This part joins a stepper to a lead screw and takes the screw's thrust: 200 N running, 370 N at a stall. Datum: the screw's axis and the front face of a vertical rail; distances run forward from that face.

- Rail: M6 screws come through it at x ±39, z ±18, and 5 mm dowels at x ±39, z 0. It has a 59 mm square window for the motor.
- Motor: NEMA 23, face at 0, shaft 6.35 × 21 mm.
- Screw end: 8 mm journal, 20 mm long, with a lock nut on its last 4 mm; then a 6.35 mm stub, 15 mm long. It runs in two 708 bearings (22 × 7 mm), held by a ring, 44 mm across, with M4 screws at ±12, ±12. A spacer ring, 12 mm across and 2 mm thick, lies between the bearings and the lock nut.
- Coupling: 25 × 30 mm, with set screws 5 mm from each end, reached from below.
- A 15 mm bumper lands at x 36, z 7, and must stop at 18 mm.
- From 24 mm on, a moving beam leaves 25 mm each side of the axis and above it.

Make 60 a year.

Motor and screw meet on one axis, so one milled piece of 6061 holds both: a flange on the rail and a round boss in front of it.

The flange is 96 × 58 mm and 18 mm thick, where the bumper must stop. It has through threads for the M6 screws, blind threads for the motor, and two dowel holes. The boss is 44 mm across, like the retaining ring, and clears the beam by 3 mm.

Its 59 mm length adds up from the bearing wall (16), lock nut (4), coupling (30) and clearance. The motor's shaft then reaches about 13 mm into the coupling, which turns in a 30 mm bore. Two 5.5 mm holes from below let a key reach its set screws.

The bearing seat is 13.7 mm deep for a 14 mm pair, so the ring clamps the bearings and not the boss. That seat is cut from the front and the motor's pilot from the back; the coupling takes up the small offset between the two holdings.

CAD program (FreeCAD, mm):

```python
"""Y motor mount."""

import FreeCAD as App
import Part
from FreeCAD import Vector

REAR = Vector(0, 1, 0)
FRONT = Vector(0, -1, 0)
DOWN = Vector(0, 0, -1)
SIDES = (-1, 1)
CORNERS = [(a, b) for a in SIDES for b in SIDES]
PITCH = {2: 0.4, 3: 0.5, 4: 0.7, 5: 0.8, 6: 1, 8: 1.25, 10: 1.5, 12: 1.5, 16: 1.5}  # M12 and M16 are cable entries, EN 60423
LEAD_IN = 0.4
DOWEL_D = 5
DOWEL_HOLE = 9
STEPPER_HOLES = 47.14
STEPPER_PILOT = 38.1
NIP = 0.3
STEPPER_SCREWS = [(a * STEPPER_HOLES / 2, b * STEPPER_HOLES / 2) for a, b in CORNERS]
BEARING_D = 22
BEARING_W = 7
BEARING_PASS = 18
SPACER_T = 2
LOCK_NUT_T = 4
THRUST_WALL = 2 * BEARING_W + SPACER_T
STUB_FROM = THRUST_WALL + LOCK_NUT_T
RETAINER_D = 44
RETAINER_SCREWS = [(12 * a, 12 * b) for a, b in CORNERS]
COUPLING_SCREWS = (5, 25)
Y_MOUNT_W, Y_MOUNT_H, Y_MOUNT_FLANGE, Y_MOUNT_L, Y_MOUNT_BORE = 96, 58, 18, 59, 30
Y_MOUNT_SCREW_X, Y_MOUNT_SCREW_Z = 39, 18


def drilled(body, points, out, d, depth, lead=0):
    """Holes into a face that looks along out; lead chamfers their mouths."""
    into = out * -1
    for p in points:
        body = body.cut(Part.makeCylinder(d / 2, depth, p, into))
        if lead:
            body = body.cut(Part.makeCone(d / 2 + lead, d / 2, lead, p, into))
    return body


def seat(body, points, out, d, depth):
    return drilled(body, points, out, d, depth, LEAD_IN)


def tapped(body, points, out, d, depth):
    """Blind threads, with the core hole three pitches deeper."""
    body = drilled(body, points, out, d, depth)
    return drilled(body, points, out, d - PITCH[d], depth + 3 * PITCH[d])


def on(y, points):
    """Points of a hole pattern, carried to the face at y."""
    return [Vector(x, y, z) for x, z in points]


def thrust_seat(body, y):
    """The seat of a lead screw's bearing pair, with the threads for its retainer."""
    centre = [Vector(0, y, 0)]
    body = seat(body, centre, FRONT, BEARING_D, 2 * BEARING_W - NIP)
    body = drilled(body, centre, FRONT, BEARING_PASS, THRUST_WALL)
    return tapped(body, on(y, RETAINER_SCREWS), FRONT, 4, 9)


def stepper_face(body, y):
    """Pilot and threads for a NEMA 23 motor."""
    body = seat(body, [Vector(0, y, 0)], REAR, STEPPER_PILOT, 2)
    return tapped(body, on(y, STEPPER_SCREWS), REAR, 4, 9)


flange = Part.makeBox(Y_MOUNT_W, Y_MOUNT_FLANGE, Y_MOUNT_H,
                      Vector(-Y_MOUNT_W / 2, -Y_MOUNT_FLANGE, -Y_MOUNT_H / 2))
flange = flange.makeFillet(3, [e for e in flange.Edges if e.BoundBox.YLength > Y_MOUNT_FLANGE / 2])
mount = flange.fuse(Part.makeCylinder(RETAINER_D / 2, Y_MOUNT_L, Vector(0, 0, 0), FRONT)).removeSplitter()

mount = drilled(mount, [Vector(0, 0, 0)], REAR, Y_MOUNT_BORE, Y_MOUNT_L - THRUST_WALL)
mount = stepper_face(mount, 0)
mount = thrust_seat(mount, -Y_MOUNT_L)
mount = drilled(mount, on(0, [(a * Y_MOUNT_SCREW_X, b * Y_MOUNT_SCREW_Z) for a, b in CORNERS]), REAR, 6, Y_MOUNT_FLANGE)  # M6
mount = seat(mount, on(0, [(s * Y_MOUNT_SCREW_X, 0) for s in SIDES]), REAR, DOWEL_D, DOWEL_HOLE)
keyholes = [Vector(0, -Y_MOUNT_L + STUB_FROM + 1 + s, -Y_MOUNT_H / 2) for s in COUPLING_SCREWS]
mount = drilled(mount, keyholes, DOWN, 5.5, Y_MOUNT_H / 2)  # a key reaches the coupling's screws

result = mount.removeSplitter()
Part.show(result)
```
